- Handle at the lower end of a chain. Hooked on the stand's base, it holds up a snuffer; unhooked, it lets the snuffer down.
- Datum: the point where the chain's last link bears on this part.
- Link: 4.5 mm wire, 9 mm clear inside. It can be opened and closed again, and must swing freely.
- Base hook: inside radius 15 mm, 5 mm thick, 6 mm wide at most where it bears. It holds a bar of this part whose upper side lies 68 to 70 mm below the datum.
- Two fingers must fit in.
- Weight: 50 g at most, since it works against the snuffer's fall.
- Worst pull: 88 N between link and hook.
- Bare hands, daily use. 200 a year.

A loop of one rod gives the fingers a smooth grip and the hook a round bar to hold. S235, 6 mm, is bent to 63.5 mm wide with 51.5 mm clear inside, and weighs about 42 g.

One end is hammered flat into a tab, 11.8 mm wide and 2.4 mm thick. Its 6.5 mm hole lets the 4.5 mm link swing. Using the rod's own end avoids a separate eye and a weld.

The other end is cut to a 30 degree scarf and lies against the neck without being joined. One side therefore carries everything: with the hook 6 mm off centre, 88 N × 33 mm over 21.2 mm³ is 137 MPa, or 140 MPa with the direct pull, against 235 MPa yield.

The lower bow is straight for 24 mm, so the ring can settle sideways on the hook. From the hole's top to the bow's upper side is 68.7 mm.

The model, in FreeCAD:

```python
"""Pull ring.

Z is up. The origin is the middle of the lower bow, on the rod's centreline.
The brief's datum, the top of the tab's hole, is at X -1.3, Z 71.7.
"""

import math

import FreeCAD as App
import Part
from FreeCAD import Vector

ROD_D, RING_GAP, SCARF, SCARF_ANGLE = 6, 0.2, 5, 30
RING_BOW, RING_NECK = [(16.5, 163), 5, (13, -73)], 7
TAB_L, TAB_HOLE, TAB_EDGE = 14, 6.5, 0.3
TAB_T, TAB_W, TAB_BLEND = 0.4 * ROD_D, 1.96 * ROD_D, 1.2 * ROD_D


def bent_line(moves):
    """Straights and bends, end to end; a positive angle turns left."""
    edges, x, z, way = [], 0, 0, 0
    for move in moves:
        start = Vector(x, 0, z)
        if isinstance(move, tuple):
            radius, angle = math.copysign(move[0], move[1]), math.radians(move[1])
            mid, end = [
                Vector(
                    x + radius * (math.sin(a) - math.sin(way)),
                    0,
                    z - radius * (math.cos(a) - math.cos(way)),
                )
                for a in (way + angle / 2, way + angle)
            ]
            edges.append(Part.Arc(start, mid, end).toShape())
            way += angle
        else:
            end = Vector(x + move * math.cos(way), 0, z + move * math.sin(way))
            edges.append(Part.makeLine(start, end))
        x, z = end.x, end.z
    return Part.Wire(edges), (x, z)


def rounded_rectangle(length, width, radius, centre):
    """Level rectangle with rounded corners, length along X."""
    x, y = length / 2 - radius, width / 2 - radius
    corners = [(x, y), (-x, y), (-x, -y), (x, -y)]
    arcs = [
        Part.makeCircle(radius, centre + Vector(cx, cy, 0), Vector(0, 0, 1), 90 * i, 90 * i + 90)
        for i, (cx, cy) in enumerate(corners)
    ]
    edges = []
    for arc, following in zip(arcs, arcs[1:] + arcs[:1]):
        edges += [arc, Part.makeLine(arc.Vertexes[-1].Point, following.Vertexes[0].Point)]
    return Part.Wire(edges)


RING_HALF = [(ROD_D + RING_GAP) / 2 - bent_line(RING_BOW)[1][0], *RING_BOW, RING_NECK]
ring_path, (END_X, END_Z) = bent_line(RING_HALF)
TAB_X, TAB_ROOT = -(RING_GAP + TAB_T) / 2, END_Z + TAB_BLEND
TAB_EYE = TAB_ROOT + TAB_L - TAB_W / 2

rod = Part.Wire(Part.makeCircle(ROD_D / 2, Vector(0, 0, 0), Vector(1, 0, 0)))
half = ring_path.makePipeShell([rod], True, False)
ring = half.fuse(half.mirror(Vector(0, 0, 0), Vector(1, 0, 0))).removeSplitter()

# one end thins down against the neck
slant = math.radians(SCARF_ANGLE)
tip = Vector(END_X + ROD_D / 2 - SCARF, -ROD_D, END_Z)
scarf = Part.Face(
    Part.makePolygon(
        [
            tip,
            tip + Vector(2 * ROD_D * math.sin(slant), 0, -2 * ROD_D * math.cos(slant)),
            tip + Vector(ROD_D, 0, 0),
            tip,
        ]
    )
).extrude(Vector(0, 2 * ROD_D, 0))

# the other spreads into the tab
rod_end = rounded_rectangle(ROD_D, ROD_D, (ROD_D - TAB_EDGE) / 2, Vector(-END_X, 0, END_Z))
tab_root = rounded_rectangle(TAB_T, TAB_W, TAB_EDGE, Vector(TAB_X, 0, TAB_ROOT))
blend = Part.makeLoft([rod_end, tab_root], True)

tab_back = TAB_X - TAB_T / 2
sides = Part.makePolygon(
    [
        Vector(tab_back, -TAB_W / 2, TAB_EYE),
        Vector(tab_back, -TAB_W / 2, TAB_ROOT),
        Vector(tab_back, TAB_W / 2, TAB_ROOT),
        Vector(tab_back, TAB_W / 2, TAB_EYE),
    ]
)
top = Part.Arc(
    Vector(tab_back, TAB_W / 2, TAB_EYE),
    Vector(tab_back, 0, TAB_EYE + TAB_W / 2),
    Vector(tab_back, -TAB_W / 2, TAB_EYE),
).toShape()
tab = Part.Face(Part.Wire(sides.Edges + [top])).extrude(Vector(TAB_T, 0, 0))
tab = tab.cut(
    Part.makeCylinder(TAB_HOLE / 2, TAB_T, Vector(tab_back, 0, TAB_EYE), Vector(1, 0, 0))
)

result = ring.cut(scarf).fuse(blend).fuse(tab).removeSplitter()
Part.show(result)
```
